- Needed: insulation between a microswitch in a 24 V stop loop and the steel plate under it, which is at welding potential (32 V).
- Datum: midway between the switch's two mounting holes, 9.5 mm apart, which take M2 screws.
- The switch's case is 19.8 mm wide. It reaches 7.3 mm above the holes and 2.9 mm below them.
- Three solder tags run on to 9.3 mm below the holes, past the plate's edge at 4.5 mm and over a live housing; shrunk sleeves on them end at 9.9 mm.
- A moving steel pin passes just above the case and must not touch the insulation.
- The rubber box round the switch is 26 mm wide inside, but not centred on the datum: one side wall is 10.5 mm from it, the other 15.5 mm.
- It must stay flat when the screws are tightened.
- 1,500 a year.

A flat sheet under the whole switch is enough, so I cut it from 0.5 mm polyester film on a steel-rule die. The film insulates 32 V many times over and is stiff enough to stay flat beyond the plate's edge.

The outline is 20.5 × 18 mm. Across, it shows 0.35 mm past the case on each side, which leaves 0.25 mm to the nearer wall of the box. Downward it runs to 11 mm below the holes, 1.7 mm past the tags' tips and 1.1 mm past their sleeves, so a bent tag still meets film and not live metal. Upward it stops at 7 mm, 0.3 mm short of the case's top, and keeps out of the moving pin's way.

Two 3 mm holes at 9.5 mm clear the M2 screws by 0.5 mm all round, so the die's position isn't critical. The corners are rounded at 1.5 mm.

CAD program (CadQuery, mm):

```python
"""Switch sheet."""

import cadquery as cq

SHEET_T, SHEET_FROM, SHEET_TO, SHEET_W, SHEET_CORNER, SHEET_HOLE = 0.5, -11, 7, 20.5, 1.5, 3  # under the switch
MICRO_PITCH = 9.5  # between the mounting holes

# Flat, about the switch's holes; it parts the switch and its tags from the live plate
sheet = (
    cq.Workplane("XY")
    .center(0, (SHEET_FROM + SHEET_TO) / 2)
    .rect(SHEET_W, SHEET_TO - SHEET_FROM)
    .extrude(SHEET_T)
    .edges("|Z")
    .fillet(SHEET_CORNER)
)
holes = (
    cq.Workplane("XY")
    .pushPoints([(-MICRO_PITCH / 2, 0), (MICRO_PITCH / 2, 0)])
    .circle(SHEET_HOLE / 2)
    .extrude(SHEET_T)
)
sheet = sheet.cut(holes)

result = sheet
```
